Cover for the sensor window at the front of a driverless floor scrubber, 200 a year.

A plastic frame, which snaps into the machine from outside, has a clear opening of 162 × 98 mm with 16 mm corners. Behind it is a recess, 167 × 103 mm with 18.5 mm corners and 4 mm deep, which takes your part from the rear. A light shade stands 6 mm behind the recess.

A depth camera and two infrared range finders look through, the latter at 45 degrees, so the part must be flat and clear at their wavelengths, while passers-by should hardly see the sensors. It is wiped with wet cloths every night; assume a hand pushing with 50 N. No water may get in, and it has to be replaceable after scratching.

The window must be flat and dark yet clear to the sensors, so I take tinted acrylic sheet; how well the chosen tint passes infrared is to be tested. A laser cuts the outline and leaves a smooth edge, with no tool to pay for.

The pane measures 166.4 × 102.4 mm with 18.2 mm corners. That is 0.3 mm of play all round, for the frame's tolerance and because acrylic grows with heat. At 3 mm it is thinner than the recess, so its back lies 1 mm, less the tape's thickness, inside the frame's edge, out of the shade's way.

It overlaps the opening by 2.2 mm all round, and sealing tape on that land keeps water out. A push from outside pulls on the tape, as the pane goes in from behind. The land is about 1,100 mm², so 50 N in the middle gives 0.05 MPa on average. Near a short edge, that side's 216 mm² carry most of the push, at about 0.23 MPa. The tape must therefore be an acrylic foam one, which holds about 0.5 MPa in a short pull. All round, such a tape holds some 550 N, so a scratched pane must not be pressed out, as it could break. With the frame taken out, a thin, flexible blade slid in from the front between pane and land cuts the foam; the land is then cleaned and a new pane taped in.

CAD program (build123d, mm):

```python
"""Front pane."""

from build123d import *

GLUE = 0.3
WINDOW_W = 162
WINDOW_H = 98
WINDOW_R = 16


def oblong(width, height, radius):
    with BuildSketch(mode=Mode.PRIVATE) as sketch:
        SlotOverall(width, height) if 2 * radius >= height else RectangleRounded(width, height, radius)
    return sketch.sketch.face()


PANE_T, PANE_LAP = 3, 2.5
width = WINDOW_W + 2 * PANE_LAP
height = WINDOW_H + 2 * PANE_LAP
radius = WINDOW_R + PANE_LAP

with BuildPart(mode=Mode.PRIVATE) as piece:
    extrude(oblong(width - 2 * GLUE, height - 2 * GLUE, radius - GLUE), amount=-PANE_T)

result = piece.part
```
